- Holds the servo motor of a ball-screw slide in line with the screw.
- Datum: the screw's axis. Two steel beds lie 15 mm below it, their inner edges 80 mm to each side.
- The beds have M8 threads 94 mm to each side, in a line 10 mm from the motor's mounting face, on the screw's side. A machined rib on one bed has its upright face 106 mm from the axis.
- Motor: 80 mm square, 3.2 kg, spigot 70 x 3 mm, four 6.6 mm holes on a 90 mm circle at 45°.
- A 40 mm coupling starts 12 mm from the motor's face and must pass through.
- Torque to 7 N m; the screw's thrust is taken elsewhere.
- Under a cover, some damp. 10 a year.

Alignment matters more than strength, since the coupling dislikes offset and the load is only 7 N m. So height and side position both come from machined faces. The wings' undersides sit on the beds 15 mm below the axis, and a wing's end, 106 mm out, is pushed against the rib.

It is milled from 20 mm 6061-T6 plate. The motor's seat, a 70 mm bore right through, also lets the coupling pass. Four M6 threads surround it.

The body is 120 mm wide and hangs between the beds, down to 44 mm below the axis, which leaves 9 mm of metal under the bore. Each wing is 20 mm high, with a 9 mm upright hole for its M8 screw. Casting would need a pattern and the same machining; for ten pieces, plate is simpler.

The part in FreeCAD (millimetres):

```python
"""Motor bracket."""

import math
import FreeCAD as App
import Part
from FreeCAD import Vector

Y = Vector(0, 1, 0)
Z = Vector(0, 0, 1)
CLEAR = {3: 3.4, 4: 4.5, 5: 5.5, 6: 6.6, 8: 9, 10: 11, 12: 13.5, 14: 16, 16: 18, 20: 21}  # clearance drills
LEAD = 0.5  # lead-in chamfer


def spaced(centre, pcd, n, start=0):
    """n points on a bolt circle."""
    return [centre + Vector(*polar(pcd / 2, start + 360 * k / n), 0) for k in range(n)]


def polar(r, angle):
    return r * math.cos(math.radians(angle)), r * math.sin(math.radians(angle))


def both(v):
    return -v, v


MID_SERVO_SPIGOT = 70  # the slide's motor
MID_SERVO_PCD = 90
MID_SERVO_M = 6
RIB_H = 30
DECK_Z = 775
DECK_T = 4
RAIL_TOP = DECK_Z - DECK_T - RIB_H
GUIDE_Y = 125
BED_T = 20
BED_TOP = RAIL_TOP + BED_T
RAIL_W = 23
DATUM_W = 7.5
SCREW_Z = 776
BRACKET_T = 20
BRACKET_BOLT = 94
BRACKET_WING = GUIDE_Y - RAIL_W / 2 - DATUM_W
BRACKET_HALF = 60
MOTOR_BRACKET_LOW = -44
BRACKET_HIGH = 56
BRACKET_STEP = 5


def bore(at, out, d, depth):
    """Cutters for a pattern of holes: their mouths, the way out of the face, diameter and depth."""
    return [Part.makeCylinder(d / 2, depth, p, -out) for p in at]


def outline(points, thickness):
    """A polygon, extruded; a third number rounds that corner."""
    corners = [Vector(p[0], p[1], 0) for p in points]
    solid = Part.Face(Part.makePolygon(corners + corners[:1])).extrude(Z * thickness)
    for x, y, r in [p for p in points if len(p) > 2]:
        middle = Vector(x, y, thickness / 2)
        edges = [e for e in solid.Edges if e.CenterOfMass.distanceToPoint(middle) < 1e-4]
        solid = solid.makeFillet(r, edges)
    return solid


def bracket(low, head):
    """Its wings lie on both beds, and the end of one against the rib on its bed."""
    right = [
        (BRACKET_HALF, low, 8),
        (BRACKET_HALF, BED_TOP - SCREW_Z, 6),
        (BRACKET_WING, BED_TOP - SCREW_Z),
        (BRACKET_WING, BRACKET_STEP, 3),
        (head, BRACKET_STEP, 8),
        (head, BRACKET_HIGH, 8),
    ]
    return outline(right + [(-p[0], *p[1:]) for p in right[::-1]], BRACKET_T)


top = Vector(0, 0, BRACKET_T)
seat = bore([top], Z, MID_SERVO_SPIGOT, BRACKET_T)
seat.append(Part.makeCone(MID_SERVO_SPIGOT / 2, MID_SERVO_SPIGOT / 2 + LEAD, LEAD, top - Z * LEAD, Z))
taps = bore(spaced(top, MID_SERVO_PCD, 4, 45), Z, MID_SERVO_M, BRACKET_T)
bolts = bore(
    [Vector(x, BRACKET_STEP, BRACKET_T / 2) for x in both(BRACKET_BOLT)],
    Y,
    CLEAR[8],
    BRACKET_STEP + SCREW_Z - BED_TOP,
)

part = bracket(MOTOR_BRACKET_LOW, BRACKET_HALF)
for cutter in seat + taps + bolts:
    part = part.cut(cutter)

result = part.removeSplitter()
Part.show(result)
```
